- Floor of a 60 kg benchtop instrument; everything stands on it. About 450 N, spread out, may sag it 0.5 mm.
- Datum: middle of the width, bulkhead plane, top face; x right, y back.
- Outline follows the cabinet: x ±325, back y 470; in front, straight sides to y -133.5, 20 mm corners, crown at -208.
- Levelling feet M10: (±275,-115) (±275,390). Bench 50 mm below the top.
- M5 screws from below: (-166,-125) (0,25) (-195,192) (125,192) (125,100) (±278,80) (±278,425) (193,35) (193,100) (-297,7) (-278,7) (210,7) (290,7) (17,-70) (17,-26) (-61,-157) (29,-157) (±278,-85).
- M4 from below: (±313,40) (±313,235) (±313,430) (±200,456) (0,456) (95,-124) (125,-124).
- M4 from above: (68,-74) (68,62) (98,-20) (172,-107) (172,-13) (228,-107) (228,-13) (178,-60) (222,-60) (63,-134) (157,-134). M3: (-70,340).
- Hose fittings: M6 (-240,-118) (-240,-102) (-224,-118) (-224,-102); M16x1 (-205,-75).
- 40 a year; occasional water splashes.
- The instrument runs on 230 V. The side walls, on the M4 screws at x ±313, have earth leads; the base and what stands on it are earthed through the seats of the screws from below.

Stiffness between the feet and many threads settle this piece. I take 12 mm aluminium plate, milled to the outline and anodised against splashes. Anodising insulates, so the seats of all screws from below are masked, 10 mm across on the underside, and their heads bear on bare metal.

As a strip 660 mm wide on feet 550 mm apart, it sags 5 x 450 x 550³ / (384 x 69,000 x 95,000) = 0.15 mm, and roughly as much again from front to back. That stays within 0.5 mm. A 6 mm plate would sag eight times as far.

The thickness also gives the M4 threads three diameters of depth, so no inserts are needed. Screws from below go through plain clearance holes. Their heads need no counterbores, as there are 38 mm between plate and bench.

All holes are square to the faces and go right through, so they can be drilled from one side. The rear corners have a 3 mm radius, and the rims are broken by 0.3 mm for the hands that lift it.

The model, in CadQuery:

```python
"""Base."""

from math import cos, radians, sin
import cadquery as cq

METRIC = {2: (0.4, 2.4, 4.5), 2.5: (0.45, 2.9, 5), 3: (0.5, 3.4, 6), 4: (0.7, 4.5, 8), 5: (0.8, 5.5, 10), 6: (1, 6.6, 11)}  # pitch, clearance, counterbore


def grid(xs, ys):
    return [(x, y) for x in xs for y in ys]


WIDTH = 650
DEPTH = 470
BASE_T = 12
HALF = WIDTH / 2
STEEL_T = 1.5
PANEL_T = 2
EDGE_BREAK = 0.3
APRON_BOW = (133.5, 20, 20)
BOW_FLAT = 4
UPRIGHT_T = 10
UPRIGHT_FEET = {-1: (-297, -278), 1: (210, 290)}
WALL_X = 313
WALL_FEET = (40, 235, 430)
REAR_FEET = grid((-200, 0, 200), (DEPTH - 14,))
FEET = grid((-275, 275), (-115, 390))
BEAM_Y = -48
BED_T = 12
BASE_CLIP = (-70, 340)
PARKED = (94, -6, 128)
BEAM_T = 10
STAGE_PILLARS = [(-166, -125), (0, 25), (-195, 192), (125, 192), (125, 100)]
DECK_PILLARS = grid((-278, 278), (80, 425))
FOCUS_POST_FEET = (-22, 22)
DRAIN_OUT = (-205, -75)
BRACKET_X = -16
BRACKET_Y = -162
BRACKET_T = 10
BRACKET_FEET = (-45, 45)
POST_X = 278
POST_Y = -85
PUMP = (200, -60)
PUMP_FEET = grid((-28, 28), (-47, 47))
PUMP_END_FEET = grid((-22, 22), (0,))
HOUSING = (110, -124)
HOUSING_FEET = grid((-47, 47), (-10,))
VACUUM_SCREWS = grid((-15, 15), (0,))
DOCK_HUB = (4, -14)
DOCK_POSTS = grid((-26,), (-68, 68))
BASE_BARBS = grid((-240, -224), (-118, -102))
SIDE_X = 188
SIDE_FEET = (35, 100)


def shifted(points, x, y):
    return [(x + u, y + v) for u, v in points]


def holes(body, d, places):
    return body.faces(">Z").workplane(origin=(0, 0, 0)).pushPoints(places).hole(d)


def cleared(body, size, places):
    return holes(body, METRIC[size][1], places)


def bow(side, corner, slope):
    """The cabinet's bowed outline: two straight sides, round corners and a crown."""
    a = radians(slope)
    mid = radians((90 - slope) / 2)
    x, y = HALF - corner, -side  # centre of the right corner
    mid_x, mid_y = x + corner * cos(mid), y - corner * sin(mid)
    end_x, end_y = x + corner * sin(a), y - corner * cos(a)
    flat_x, flat_y = end_x - BOW_FLAT * cos(a), end_y - BOW_FLAT * sin(a)
    crown = flat_x / sin(a)
    return (
        cq.Workplane("XY")
        .moveTo(-HALF, DEPTH)
        .lineTo(HALF, DEPTH)
        .lineTo(HALF, -side)
        .threePointArc((mid_x, mid_y), (end_x, end_y))
        .lineTo(flat_x, flat_y)
        .threePointArc((0, flat_y - crown * (1 - cos(a))), (-flat_x, flat_y))
        .lineTo(-end_x, end_y)
        .threePointArc((-mid_x, mid_y), (-HALF, -side))
        .close()
    )


FOCUS_FEET = shifted(grid((0,), FOCUS_POST_FEET), BED_T + BEAM_T / 2, BEAM_Y)
FRONT_FEET = shifted(grid(BRACKET_FEET, (BRACKET_T / 2,)), BRACKET_X, BRACKET_Y)
POST_FEET = grid((-POST_X, POST_X), (POST_Y,))
DOCK_FEET = shifted([*DOCK_POSTS, DOCK_HUB], *PARKED[:2])


def upright_feet(side):
    return grid(UPRIGHT_FEET[side], (PANEL_T + UPRIGHT_T / 2,))


def side_screws(ys):
    return grid((SIDE_X + UPRIGHT_T / 2,), ys)


part = (
    bow(*APRON_BOW)
    .extrude(-BASE_T)
    .edges("|Z and >Y")
    .fillet(2 * STEEL_T)
    .faces("|Z")
    .edges()
    .chamfer(EDGE_BREAK)
)
part = holes(part, 10, FEET)
part = holes(part, 6, BASE_BARBS)
part = holes(part, 16, [DRAIN_OUT])  # M16x1
part = holes(part, 3, [BASE_CLIP])
part = holes(part, 4, shifted(PUMP_FEET + PUMP_END_FEET, *PUMP) + shifted(HOUSING_FEET, *HOUSING) + DOCK_FEET)
part = cleared(part, 4, grid((-WALL_X, WALL_X), WALL_FEET) + REAR_FEET + shifted(VACUUM_SCREWS, *HOUSING))
part = cleared(part, 5, STAGE_PILLARS + DECK_PILLARS + FOCUS_FEET + FRONT_FEET + POST_FEET + side_screws(SIDE_FEET) + upright_feet(-1) + upright_feet(1))

result = part
```
